This piece closes the top of a six-armed drone's frame, under a cover that leaves 149 mm from the centre axis between arms and 190 mm along them. Arms lie at 0, 60, 120 degrees and so on; each has four M4 threads at radii 163 and 181 mm, 15.5 mm to either side, and pushes inward with 417 N. On the bisectors stand M3 pillars at radii 90 and 141 mm (the outer ones at 30 and 150 degrees shifted 22 mm toward 90), and walls at radius 132 mm with 20 x 2 mm tabs 36 mm to either side; a 140 mm round circuit board must lift out through the middle, two 32 x 52 mm modules are taped on top, centred 109 mm out at 0 and 180 degrees with their short sides along the radius, and leads pass in grommets for 10 mm holes at (-114, 50) and (114, -50); 300 are needed a year.

The load lies in the plane of the plate, so a thin sheet will do. In 2 mm G10 each M4 screw takes 417 / 4 = 104 N, which is 104 / (4 x 2) = 13 MPa of bearing pressure. Routing cuts the outline and every hole in one setting, without a tool to pay for.

The outline is a six-pointed star about 1 mm inside the cover. The opening is a hexagon, 156 mm across flats, so the 140 mm board passes. Its corners point at the arms and its flats at the inner pillars, which leaves 10 mm of laminate beside each pillar's hole. The corners have a 12 mm radius and end 88 mm out; the modules begin at 93 mm, so they lie fully on the plate. The tab slots are 24.2 x 2.2 mm, because a round cutter leaves round ends and the straight part must still take the tab with its root fillets.

The model, in FreeCAD:

```python
"""Upper plate."""

import math

import FreeCAD as App
import Part
from FreeCAD import Vector

AZIMUTHS = (240, 180, 120, 60, 0, 300)
WALL_AZIMUTHS = (30, 90, 150, 210, 270, 330)
M3_CLEAR, M4_CLEAR = 3.4, 4.5
CANOPY_APOTHEM = 153
LOBE_R, LOBE_HALF, LOBE_FLARE = 194.5, 25, 22
CANOPY_SCREWS = {30: 22, 150: -22, 210: 0, 330: 0}  # azimuth of a wall, and its outer pillar's place along it
SHEET_T = 2
UPPER_INSET = 5
PLATE_CORNER_R = 4
HATCH_R = 90
STANDOFF_R = 90
POST_R = 141
SIDE_WALL_R = 132
SIDE_TAB_AT = 36
TAB_L, TAB_ROOT_R, SLOT_W = 20, 1, 2.2
SLOT_L = TAB_L + 2 * TAB_ROOT_R + SLOT_W
LEAD_HOLE_D = 10
LEAD_AT = (114, 50)
BLOCK_SCREW_R = (163, 181)
BLOCK_SCREW_Y = 15.5
BLOCK_HOLES = [(r, side * BLOCK_SCREW_Y) for r in BLOCK_SCREW_R for side in (1, -1)]


def sin(degrees):
    return math.sin(math.radians(degrees))


def cos(degrees):
    return math.cos(math.radians(degrees))


def tan(degrees):
    return math.tan(math.radians(degrees))


def polar(radius, angle, across=0):
    return (radius * cos(angle) - across * sin(angle), radius * sin(angle) + across * cos(angle))


def four(x, y):
    return [(x, y), (-x, y), (-x, -y), (x, -y)]


def rounded_polygon(points, corner_r):
    """A polygon's face, with every corner rounded."""
    points = [Vector(x, y, 0) for x, y in points]
    corners = []
    for i, p in enumerate(points):
        u = (points[i - 1] - p).normalize()
        v = (points[(i + 1) % len(points)] - p).normalize()
        half_angle = u.getAngle(v) / 2
        setback = corner_r / math.tan(half_angle)
        middle = p + (u + v).normalize() * (corner_r / math.sin(half_angle) - corner_r)
        corners.append((p + u * setback, middle, p + v * setback))
    edges = []
    for corner, following in zip(corners, corners[1:] + corners[:1]):
        edges.append(Part.Arc(*corner).toShape())
        edges.append(Part.LineSegment(corner[2], following[0]).toShape())
    return Part.Face(Part.Wire(edges))


def star(inset, corner_r):
    """The canopy's six-lobed plan, so far inside its rim."""
    half = LOBE_HALF + inset * tan(LOBE_FLARE) - inset / cos(LOBE_FLARE)
    tip = LOBE_R - inset
    run = (tip * cos(30) + half * sin(30) - CANOPY_APOTHEM + inset) / (cos(30) - tan(LOBE_FLARE) * sin(30))
    root = (tip - run, half + run * tan(LOBE_FLARE))
    lobe = [(root[0], -root[1]), (tip, -half), (tip, half), root]
    return rounded_polygon([polar(r, a, t) for a in sorted(AZIMUTHS) for r, t in lobe], corner_r)


def slot(length, width):
    """A round-ended slot's face, along x and centred on the origin."""
    x, r = (length - width) / 2, width / 2
    return Part.Face(Part.Wire([
        Part.LineSegment(Vector(-x, -r, 0), Vector(x, -r, 0)).toShape(),
        Part.Arc(Vector(x, -r, 0), Vector(x + r, 0, 0), Vector(x, r, 0)).toShape(),
        Part.LineSegment(Vector(x, r, 0), Vector(-x, r, 0)).toShape(),
        Part.Arc(Vector(-x, r, 0), Vector(-x - r, 0, 0), Vector(-x, -r, 0)).toShape(),
    ]))


BLOCK_SCREWS = [polar(r, a, across) for a in AZIMUTHS for r, across in BLOCK_HOLES]
STANDOFFS = [polar(STANDOFF_R, a) for a in WALL_AZIMUTHS] + [polar(POST_R, a) for a in WALL_AZIMUTHS if a not in CANOPY_SCREWS]
PILLARS = STANDOFFS + [polar(POST_R, a, along) for a, along in CANOPY_SCREWS.items()]
LEAD_HOLES = four(*LEAD_AT)
MODULE_LEAD_HOLES = LEAD_HOLES[1::2]
SIDE_WALL_SLOTS = [
    App.Placement(Vector(*polar(SIDE_WALL_R, a, side * SIDE_TAB_AT), 0), App.Rotation(Vector(0, 0, 1), a + 90))
    for a in WALL_AZIMUTHS for side in (1, -1)
]

up = Vector(0, 0, SHEET_T)
plate = star(UPPER_INSET, PLATE_CORNER_R).extrude(up)

hatch = rounded_polygon([polar(HATCH_R, a) for a in range(0, 360, 60)], 3 * PLATE_CORNER_R)
cutouts = [hatch.extrude(up)]
for places, diameter in ((BLOCK_SCREWS, M4_CLEAR), (PILLARS, M3_CLEAR), (MODULE_LEAD_HOLES, LEAD_HOLE_D)):
    for x, y in places:
        cutouts.append(Part.makeCylinder(diameter / 2, SHEET_T, Vector(x, y, 0)))
for place in SIDE_WALL_SLOTS:
    cutouts.append(slot(SLOT_L, SLOT_W).extrude(up).transformed(place.toMatrix()))

result = plate.cut(cutouts)
Part.show(result)
```
